Route a nitrogen line from a vent valve near the floor of a cabinet to a gas manifold higher up. Datum is the end of the valve's gland: x right, y to the rear, z up, in mm.

- Start: (0, 0, 0), leaving along +x. The gland is 6.35 mm tube with a 4.6 mm bore.
- End: (163.6, -181.3, 445.3), arriving along +x on the floor of a 6.4 mm socket, 3 mm deep.
- In the way: a heated stop valve, 49 mm across its lagging, upright at x 75.6, y -107, from z 306 to 473.

Both joints must be permanent and vacuum tight, and the manifold may sit a millimetre out of place. The line is normally under vacuum; a blockage can raise it to 2 bar. It carries about 2 litres a minute. The shop's bender is set for a 20 mm centre-line radius. 40 systems a year, one line each.

Three right-angle bends join the two ends: 123.6 mm to the right, up 445.3 mm, forward 181.3 mm, then 40 mm to the right into the socket. All have the 20 mm radius that the bender is set for. The last leg keeps 20 mm of straight tube after its bend, so the end enters the socket squarely.

The run forward passes the stop valve with 123.6 - 75.6 - 24.5 - 3.2 = 20 mm of air.

I use 316L tube, 6.35 mm outside with a 0.9 mm wall. It meets the gland's outside and bore for a butt weld. At 2 bar the wall carries 0.2 x 4.55 / 1.8 = 0.5 MPa.

The long riser also takes up misfit. Held at both ends of its 405 mm straight, it bends 1 mm sideways under 12 x 193,000 x 59 / 405³ = 2 N, so the welds are hardly strained.

The part in FreeCAD (millimetres):

```python
"""Vent tube."""

import math

import FreeCAD as App
import Part
from FreeCAD import Vector

X, Z, ORIGIN = Vector(1, 0, 0), Vector(0, 0, 1), Vector(0, 0, 0)
BAY_TOP = 785
DECK_T = 12.7
DECK_Z = BAY_TOP + DECK_T
INSULATOR_T = 3
INSULATOR_SEAT = 2.5
SERVICE_Z = 171
CARRIER_Y = 208
VENT_Y = 487
REACTOR = Vector(320, 292, DECK_Z + INSULATOR_T - INSULATOR_SEAT)
FOOT_H = 1.5
PORT_AT = 88
GAS_TUBE = 6.35
GAS_WALL = 0.9
GAS_BEND = 20
SOCKET = 3
GASKET_T = 0.7
GLAND_L = 43
HEADER_L = 170
HEADER_SEAT = 4
LINE_PITCH = 70
VALVE = 28
SWEEP_AT = 6
LINE_VALVE_L = 57
MFC_L = 124


def swept(path, d, bore=0):
    first = path.Edges[0]
    start = first.valueAt(first.FirstParameter)
    direction = first.tangentAt(first.FirstParameter)

    def rod(diameter):
        section = Part.Wire([Part.makeCircle(diameter / 2, start, direction)])
        return path.makePipeShell([section], True, False)

    return rod(d).cut(rod(bore)) if bore else rod(d)


def bent(points, r, d, bore=0):
    """Rod or tube through the points, bent to a centre-line radius r."""
    edges = []
    start = points[0]
    for before, corner, after in zip(points, points[1:], points[2:]):
        u = (before - corner).normalize()
        v = (after - corner).normalize()
        half = u.getAngle(v) / 2
        setback = r / math.tan(half)
        bend_start = corner + u * setback
        bend_end = corner + v * setback
        bend_middle = corner + (u + v).normalize() * (r / math.sin(half) - r)
        edges.append(Part.LineSegment(start, bend_start).toShape())
        edges.append(Part.Arc(bend_start, bend_middle, bend_end).toShape())
        start = bend_end
    edges.append(Part.LineSegment(start, points[-1]).toShape())
    return swept(Part.Wire(edges), d, bore)


INLET = Vector(PORT_AT, -PORT_AT, 0)
WELD_END = GLAND_L - SOCKET  # from a body's face to the bead of its welded end
BRANCH = HEADER_SEAT + GLAND_L + GASKET_T  # from a header's axis to the bead that it meets
INLET_TIP = REACTOR + INLET + Z * (FOOT_H - WELD_END)
OUTLET_HEADER = INLET_TIP - Z * BRANCH
VALVES = [OUTLET_HEADER + Vector(k * LINE_PITCH, 0, -BRANCH - WELD_END - VALVE / 2) for k in (-1, 0, 1)]
CARRIER_HEADER = VALVES[1] + Vector(0, VALVE / 2 + WELD_END + BRANCH, SWEEP_AT)
BULKHEAD_SEAT = 12
LINE_VALVES = [Vector(BULKHEAD_SEAT + GLAND_L + GASKET_T + LINE_VALVE_L / 2, y, SERVICE_Z) for y in (CARRIER_Y, VENT_Y)]
MFC = LINE_VALVES[0] + X * (LINE_VALVE_L / 2 + 2 * (GASKET_T + GLAND_L) + MFC_L / 2)
FEEDS = [
    MFC + X * (MFC_L / 2 + GASKET_T + GLAND_L),
    LINE_VALVES[1] + X * (LINE_VALVE_L / 2 + GASKET_T + GLAND_L),
]


def vent_path():
    end = CARRIER_HEADER - X * (HEADER_L / 2 + SOCKET) - FEEDS[1]
    riser = end.x - 2 * GAS_BEND
    return [ORIGIN, Vector(riser, 0, 0), Vector(riser, 0, end.z), Vector(riser, end.y, end.z), end]


tube = bent(vent_path(), GAS_BEND, GAS_TUBE, GAS_TUBE - 2 * GAS_WALL)

result = tube
Part.show(result)
```
